Stray magnetic fields from outside a motor could upset the turn counter on its encoder board. We need a shield behind that board, inside an aluminium cover, in 6,000 motors a year.

The datum is the inside of the cover's flat end wall. The cup there is 63 mm across and widens slowly toward its mouth, with a 1.5 mm radius in the corner. The board is 60 mm across, and its near face lies 20.7 mm from the wall. Signal wires loop between the two. They come within 4.6 mm of the wall, but stay inside a 22 mm radius there. The counter's own small magnet is 24.5 mm away.

It carries no load except the motor's vibration, and must not come loose or rattle. Expect about 110 °C, in a sealed and dry space.

The field needs an easy path round the board, which calls for soft iron or mild steel. DC01 is cheap, magnetically soft enough and draws well, so the shield is a dish of 1 mm sheet, formed in one draw, trimmed and zinc plated.

It is 61 mm across, slightly wider than the board, and leaves 1 mm all round in the cup. The outside corner radius of 3.5 mm clears the cup's own 1.5 mm radius, so the floor lies flat on the end wall. That whole face can be bonded, with no screw through the sealed cover.

The rim is 6 mm high. It gives fields from the side a path into the steel and stiffens the floor. It still ends 14.7 mm short of the board. Inside, the floor stands only 1 mm off the wall, so the wire loop keeps 3.6 mm of clearance. The 2.5 mm inside radius is gentle enough for such a shallow single draw.

The model, in CadQuery:

```python
"""Magnetic shield. A drawn dish that keeps stray fields off the turn counter."""

import cadquery as cq

SHIELD_D, SHIELD_H, SHIELD_T, SHIELD_R = 61, 6, 1, 2.5

shield = (
    cq.Workplane("XY")
    .circle(SHIELD_D / 2)
    .extrude(SHIELD_H)
    .faces("<Z")
    .edges()
    .fillet(SHIELD_R + SHIELD_T)
    .faces(">Z")
    .shell(-SHIELD_T)
)

result = shield
```
